In a powered hand prosthesis, one piece joins the wrist flange to the motor plate 30 mm above it and carries the thumb. Datum: wrist axis and flange top, x toward the thumb, y toward the back of the hand. The flange has M3 screws at x ±12, y 4.5 and 2.5 mm dowels at ±12, −0.6; M3 screws pass up through the plate at ±21.3, 4.5, beside dowels standing 3 mm out of it at ±21.3, −0.6. Under the plate, 12 mm gears at x ±10.65 and ±31.95 hang down to z 24.3, and two motor shafts at ±10.65, 7 reach z 23. The thumb bracket bolts to a face at y −2.7 with M3 at x 12, z 8.3 and 20.9, and a 2.5 mm dowel at 18.2, 21.2. A motor, its mount and the bracket's end cross from x −29 to 8.3 around z 14.6, back to y −0.5. The circuit board takes M2 screws at ±12, z 6, on y 13.7. A fingertip push of 60 N acts at z 159; 100 a year.

The bridge has to pass between the gears and still stand on the flange's screws. Two feet, 7 mm wide at x ±12, rise to a crossbar, and two 8 mm posts at ±21.3 go on to the plate. Each post clears the gears on both sides by 0.65 mm. The bar's top stays 0.7 mm under the gears, with two shallow recesses for the shaft ends. In the corner between bar and post, though, a 2.1 mm radius would come within 0.08 mm of the inner gears' rims, and milling error can use that up. So this radius is 1.6 mm, cut with a 3 mm cutter, which leaves 0.29 mm.

The push gives 60 N × 159 mm = 9.5 N m at the feet. Tipping over the back edge, 7 mm from the screws, it pulls about 680 N on each M3, which 5 mm of engaged thread in aluminium holds. With feet 14.2 mm deep the bending stress in them stays under 30 MPa. The bar is loaded harder: between each post and its foot it is twisted by 60 N × 138 mm / 2 = 4.1 N m, which makes about 60 MPa of shear where the bay leaves it 4.7 × 11.8 mm. 6061-T6 yields in shear at about 160 MPa, so it is enough.

It is milled: the outline from the back, then the holes. A bay 2.4 mm deep in the front clears the thumb's motor and mount. Two round pads carry the board. The post screws' heads are sunk from below. Black anodising finishes it.

The model, in build123d:

```python
"""Wrist bridge. Heights here start 25 mm below the flange's top."""

from collections import namedtuple
from build123d import *

Y = Vector(0, 1, 0)
Z = Vector(0, 0, 1)
SIDES = (-1, 1)
PITCH = {1.6: 0.35, 2: 0.4, 2.5: 0.45, 3: 0.5, 4: 0.7, 12: 1}  # ISO 261
CLEAR, M3_SEAT_D = {1.6: 1.8, 2: 2.4, 2.5: 2.9, 3: 3.4}, 5.8  # ISO 273
PRESS = 0.02
RUN = 0.03
LEAD_IN = 0.3
LINK_PIN = 2.5
MODULE = 0.5
TEETH = 22
FLANGE_TOP = 25
Finger = namedtuple("Finger", "name x y base curl length width")
FINGER_PITCH = 21.3
INNER_Y = -5.5
OUTER_Y = -7
FINGERS = [Finger("little", -1.5 * FINGER_PITCH, OUTER_Y, 4, 17, 42, 13), Finger("ring", -0.5 * FINGER_PITCH, INNER_Y, 2, 52, 49, 13.5),
           Finger("middle", 0.5 * FINGER_PITCH, INNER_Y, 1, 41, 55.5, 14), Finger("index", 1.5 * FINGER_PITCH, OUTER_Y, 0, 0, 44, 13)]
SCREW_Y = 1.5
MOTOR_Y = SCREW_Y + MODULE * TEETH
CHASSIS_Z = 60
FRAME_FRONT = -2.7
FRAME_BACK = 11.5
PLATE_T = 5
PLATE_Z = CHASSIS_Z - PLATE_T
FOOT_X, POST_X, LEG_W, POST_W, BOLT_Y, DOWEL_Y = 12, FINGER_PITCH, 7, 8, 4.5, -0.6
ARCH_Z, POST_Z, BAR_TOP, POST_SEAT, BAY_Z, BAY_DEPTH, SHAFT_ROOM = 43.9, 43.9, 48.6, 49, 34, 2.4, (4, 1.2)
BOARD_Y = 13.7
PAD_D = 5
BOARD_LOW = 31
BRACKET_Z = 30.6
BRACKET_TOP = 48.6
SWING_Z = (BRACKET_Z + BRACKET_TOP) / 2
BRACKET_SCREWS = (SWING_Z - 6.3, SWING_Z + 6.3)
BRACKET_DOWEL = (18.2, 46.2)


def toward(at, way):
    return Location(Plane(at, z_dir=way))


def outline(plane, corners):
    """A polygon; a third number rounds that corner."""
    with BuildSketch() as sketch:
        with BuildLine():
            Polyline(*[c[:2] for c in corners], close=True)
        make_face()
        for c in corners:
            if len(c) == 3:
                fillet(sketch.vertices().sort_by_distance((*c[:2], 0))[0], c[2])
    return plane * sketch.sketch


def mirrored(half):
    return half + [(-c[0], *c[1:]) for c in reversed(half)]


def block(xs, ys, zs, mode=Mode.SUBTRACT):
    with Locations(Vector(sum(xs), sum(ys), sum(zs)) / 2):
        Box(*[abs(b - a) for a, b in (xs, ys, zs)], mode=mode)


def across(width, middle=0):
    return middle - width / 2, middle + width / 2


def boss(at, way, d, length, mode=Mode.ADD):
    with Locations(toward(at, way)):
        Cylinder(d / 2, length, align=(Align.CENTER, Align.CENTER, Align.MIN), mode=mode)


def bore(at, way, d, depth):
    boss(at, way, d, depth, Mode.SUBTRACT)


def through(at, way, d):
    bore(Vector(at) - way * 200, way, d, 400)


def lead_in(at, way, d, size=LEAD_IN):
    with Locations(toward(at, way)):
        Cone(d / 2 + size, d / 2 - size, 2 * size, align=(Align.CENTER, Align.CENTER, Align.MIN), mode=Mode.SUBTRACT)


def seat(at, way, d, depth):
    bore(at, way, d, depth)
    lead_in(at, way, d)


def tapped(at, way, d, depth):
    bore(at, way, d, depth)
    bore(at, way, d - PITCH[d], depth + 2 * PITCH[d])


(foot_in, foot_out), (post_in, post_out) = across(LEG_W, FOOT_X), across(POST_W, POST_X)
with BuildPart() as part:
    half = [(foot_in, ARCH_Z, 3.2), (foot_in, FLANGE_TOP), (foot_out, FLANGE_TOP), (foot_out, POST_Z, 2.1), (post_out, POST_Z), (post_out, PLATE_Z), (post_in, PLATE_Z), (post_in, BAR_TOP, 1.6)]  # the last radius clears the inner gears' rims
    extrude(outline(Plane.XZ.offset(-FRAME_FRONT), mirrored(half)), FRAME_BACK - FRAME_FRONT, Y)
    block((-foot_out - 1, foot_in), (FRAME_FRONT, FRAME_FRONT + BAY_DEPTH), (BAY_Z, PLATE_Z))  # room for the swing's gearmotor
    for s in SIDES:
        boss((s * FOOT_X, FRAME_BACK, BOARD_LOW), Y, PAD_D, BOARD_Y - FRAME_BACK)
        tapped((s * FOOT_X, BOARD_Y, BOARD_LOW), -Y, 2, 4.7)
        tapped((s * FOOT_X, BOLT_Y, FLANGE_TOP), Z, 3, 6)
        seat((s * FOOT_X, DOWEL_Y, FLANGE_TOP), Z, LINK_PIN - PRESS, 4)
        through((s * POST_X, BOLT_Y, 0), Z, CLEAR[3])
        bore((s * POST_X, BOLT_Y, POST_SEAT), -Z, M3_SEAT_D, POST_SEAT - POST_Z)
        seat((s * POST_X, DOWEL_Y, PLATE_Z), -Z, LINK_PIN + RUN, 4.5)
    for f in FINGERS[1:3]:
        bore((f.x, f.y + MOTOR_Y, BAR_TOP), -Z, *SHAFT_ROOM)
    for z in BRACKET_SCREWS:
        tapped((FOOT_X, FRAME_FRONT, z), Y, 3, 5)
    seat((BRACKET_DOWEL[0], FRAME_FRONT, BRACKET_DOWEL[1]), Y, LINK_PIN - PRESS, 3.5)

result = part.part
```
